Beside a saw blade runs a ball bearing 608 (8 x 22 x 7 mm) as a side roller. The part wanted here carries that bearing in the guide head and lets a fitter bring it up to the blade.

Heights count upward from the bearing's lower face:
- The pocket's ceiling is at 9 mm. Above it a reamed 10 mm hole goes up to 31 mm.
- The hole's axis is 11.6 mm from the middle of the blade, which is 1.1 mm thick.
- An M6 set screw in the head bears on the part at 21 mm.
- The head's underside is at -13 mm; the part is reached only from there.
- The roller must move at least 0.5 mm toward and away from the blade, and must not drop off.
- Side load about 300 N; chips and coolant.
- Yearly need: 800, two per saw.

Turning an off-centre stud moves the roller without any slide. The 7.99 mm journal sits 0.8 mm off the 9.98 mm shank, so half a turn moves the bearing by up to 1.6 mm in all, 0.8 each way. Near the middle one degree gives about 0.014 mm, fine enough to set by feel.

Between the two is a collar of 12 mm, 2 mm thick. It fills the gap between bearing and ceiling, touches only the inner ring, and is just wide enough to cover the offset shank. The shank ends at 30 mm, so the set screw meets it on plain metal.

Below the bearing a groove takes a snap ring, and a 1.5 mm slot in the end takes a screwdriver. All of that ends at -5, inside the head.

C45 is ample: 300 N x 3.5 mm on an 8 mm journal is 21 MPa. The shank is turned first, then the journal in offset soft jaws.

CAD program (build123d, mm):

```python
"""Eccentric stud."""

from build123d import *

HERE = Location()
CUT = Mode.SUBTRACT
ROLLER_WASHER = 2
THROW = 0.8
STUD_D = 10
STUD_TOP = 30


def about(middle, size):
    return middle - size / 2, middle + size / 2


BEARINGS = {"608": (8, 22, 7), "6204": (20, 47, 14), "6210": (50, 90, 20), "6310": (50, 110, 27)}


def outlined(plane, outline):
    """A sketch of corners (u, v) or (u, v, radius)."""
    with BuildSketch(plane) as sketch:
        Polygon(*[corner[:2] for corner in outline], align=None)
        for u, v, radius in [corner for corner in outline if len(corner) == 3]:
            fillet(sketch.vertices().sort_by_distance((u, v, 0))[0], radius)
    return sketch.sketch


def oblong(u, v, radius=0):
    return [(a, b, radius)[: 3 if radius else 2] for a, b in ((u[0], v[0]), (u[1], v[0]), (u[1], v[1]), (u[0], v[1]))]


def block(x, y, z, mode=Mode.ADD):
    with Locations((sum(x) / 2, sum(y) / 2, sum(z) / 2)):
        Box(abs(x[1] - x[0]), abs(y[1] - y[0]), abs(z[1] - z[0]), mode=mode)


def turned(profile, at=HERE, mode=Mode.ADD):
    """A profile of (diameter, z) or (diameter, z, radius), revolved about the z of at."""
    place = Plane(at)
    section = outlined(Plane(place.origin, x_dir=place.x_dir, z_dir=-place.y_dir), [(d / 2, *rest) for d, *rest in profile])
    revolve(section, Axis(place.origin, place.z_dir), mode=mode)


def groove(floor, span, mouth):
    turned(oblong((floor, mouth), span), mode=CUT)


STUD_CLIP, STUD_SHOULDER = (6, 0.7, 12.3), BEARINGS["608"][2] + ROLLER_WASHER
STUD_JOURNAL = [(7, -5), (7.99, -4.5), (7.99, BEARINGS["608"][2]), (12, BEARINGS["608"][2]), (12, STUD_SHOULDER)]  # g6 in the 608
STUD_SHANK = [(STUD_D - 2, STUD_TOP), (STUD_D - 0.02, STUD_TOP - 1), (STUD_D - 0.02, STUD_SHOULDER)]
STUD_GROOVE, STUD_SLOT = (STUD_CLIP[0], (-STUD_CLIP[1] - 0.05, 0)), (1.5, (-5, -3))

with BuildPart() as piece:
    turned([(0, STUD_JOURNAL[0][1]), *STUD_JOURNAL, (0, STUD_SHOULDER)])
    turned([(0, STUD_TOP), *STUD_SHANK, (0, STUD_SHOULDER)], Pos(THROW, 0, 0))
    groove(*STUD_GROOVE, STUD_D)
    block(about(0, STUD_D), about(0, STUD_SLOT[0]), STUD_SLOT[1], CUT)

result = piece.part
```
